The battery hatch on our tracked harvester needs a cover that keeps out rain and drips and comes off with a spanner.

Datum: the hatch plate's upper face, where it meets the upright wall of the upper housing, on the centreline. The opening runs from 39 to 193 mm behind the wall and 78 mm to each side, widening locally to 93 mm for leads. The battery's handle rises 27 mm above the plate. A turret turns overhead, 53 mm above it.

M5 threads are ready in the plate at 26 and 178 mm behind the wall, 109 mm each side, and in the wall at 109 mm each side, 17.5 mm up. A 2 mm rubber gasket, squeezed to 1.6 mm, lies on the plate; a foam strip on the wall will be cut to suit your part. Only its own weight and a leaning hand load it. Forty a year.

A shallow box, open toward the wall, covers the opening and lets the wall serve as its fourth side. I bend it from 2 mm mild steel. The top's underside stands 31 mm above the plate, 4 mm over the handle, and its upper face is 33 mm up, well under the turret.

The sides are 190 mm apart inside, which clears the wide lead openings. They turn out into rims 236 mm across overall, with four 5.5 mm holes over the plate's threads. The rear wall needs no rim; its lower edge sits on the gasket. At the open end two ears turn outward and bolt to the wall, so that the lid stays against the foam.

Laser cutting and bending need no special tool for 40 a year. The bends need relief at the two rear corners, 4.5 mm, and I close these with polyurethane seam sealant. I run it on down both corners to the gasket, or rain would get in: the rear wall stands 0.4 mm off each side, and 4.4 mm at the very foot, where the side bends out into its rim. There I wipe it flush with the rim's underside, so that the lid still sits flat on the gasket. Tumbling takes off the sharp edges before powder coating. The sealant goes in after coating, since the oven would spoil it; the model shows the steel alone.

The model, in CadQuery:

```python
"""Lid. The brief's datum lies at x = 585, y = 0, z = 280; x points toward the wall and z up."""

import cadquery as cq

SIDES = (-1, 1)
CLEAR = {2: 2.2, 2.5: 2.7, 3: 3.4, 4: 4.5, 5: 5.5, 6: 6.6, 8: 9, 10: 10.5}  # clearance hole for each thread
CORNER_GAP = 0.4  # between two flanges at a box corner
COVER = 2
HATCH = 280
TOWER_X = 585
LID_X, LID_HALF, LID_RIM, LID_TOP = 385, 97, 118, 313
GASKET, GASKET_SQUEEZE = 2, 0.4
LID_SEAT = HATCH + GASKET - GASKET_SQUEEZE

LID_SCREWS = [(x, side * 109) for x in (407, 559) for side in SIDES]
LID_TAB_Z = 297.5
LID_BOLTS = [(side * 109, LID_TAB_Z) for side in SIDES]


def block(xs, ys, zs):
    size = [b - a for a, b in (xs, ys, zs)]
    return cq.Workplane("XY").box(*size, centered=False).translate((xs[0], ys[0], zs[0]))


def both(size):
    return -size, size


def relief(thick):
    """How far a box corner is cut back: the bend and half a millimetre."""
    return 2 * thick + 0.5


inner, under, notch = LID_HALF - COVER, LID_TOP - COVER, relief(COVER)
bend = 2 * COVER  # outer bend radius; the inner one is COVER

# top, side walls and flanges
lid = (
    cq.Workplane("YZ", origin=(LID_X, 0, 0))
    .moveTo(0, LID_TOP)
    .lineTo(LID_HALF - bend, LID_TOP)
    .tangentArcPoint((bend, -bend))
    .lineTo(LID_HALF, LID_SEAT + bend)
    .tangentArcPoint((COVER, -COVER))
    .lineTo(LID_RIM, LID_SEAT + COVER)
    .lineTo(LID_RIM, LID_SEAT)
    .lineTo(inner + bend, LID_SEAT)
    .tangentArcPoint((-bend, bend))
    .lineTo(inner, under - COVER)
    .tangentArcPoint((-COVER, COVER))
    .lineTo(0, under)
    .mirrorY()
    .extrude(TOWER_X - 1 - LID_X)
)
lid = lid.cut(block((LID_X, LID_X + notch), both(LID_HALF), (LID_TOP - notch, LID_TOP)))

# rear wall
rear = (
    cq.Workplane("XZ")
    .moveTo(LID_X + COVER, LID_SEAT)
    .lineTo(LID_X + COVER, under - COVER)
    .tangentArcPoint((COVER, COVER))
    .lineTo(LID_X + 8, under)
    .lineTo(LID_X + 8, LID_TOP)
    .lineTo(LID_X + bend, LID_TOP)
    .tangentArcPoint((-bend, -bend))
    .lineTo(LID_X, LID_SEAT)
    .close()
    .extrude(LID_HALF - notch, both=True)
)
lid = lid.union(rear)
# after coating, sealant fills both corners from the relief down to the gasket
lid = lid.union(block((LID_X, LID_X + COVER), both(inner - CORNER_GAP), (LID_SEAT, LID_TOP - notch)))

# ears
lid = lid.cut(block((TOWER_X - 5.5, TOWER_X), both(LID_HALF), (LID_TAB_Z - 10.5, LID_TAB_Z + 10.5)))
ear = (
    cq.Workplane("XY", origin=(0, 0, LID_TAB_Z - 8))
    .moveTo(TOWER_X - 8, inner)
    .lineTo(TOWER_X - bend, inner)
    .tangentArcPoint((bend, bend))
    .lineTo(TOWER_X, LID_RIM)
    .lineTo(TOWER_X - COVER, LID_RIM)
    .lineTo(TOWER_X - COVER, inner + bend)
    .tangentArcPoint((-COVER, -COVER))
    .lineTo(TOWER_X - 8, LID_HALF)
    .close()
    .extrude(16)
)
lid = lid.union(ear).union(ear.mirror("XZ"))

# screw and bolt holes
lid = (
    lid.copyWorkplane(cq.Workplane("XY", origin=(0, 0, LID_SEAT + COVER)))
    .pushPoints(LID_SCREWS)
    .hole(CLEAR[5], COVER)
    .copyWorkplane(cq.Workplane("YZ", origin=(TOWER_X, 0, 0)))
    .pushPoints(LID_BOLTS)
    .hole(CLEAR[5], COVER)
)

result = lid
```
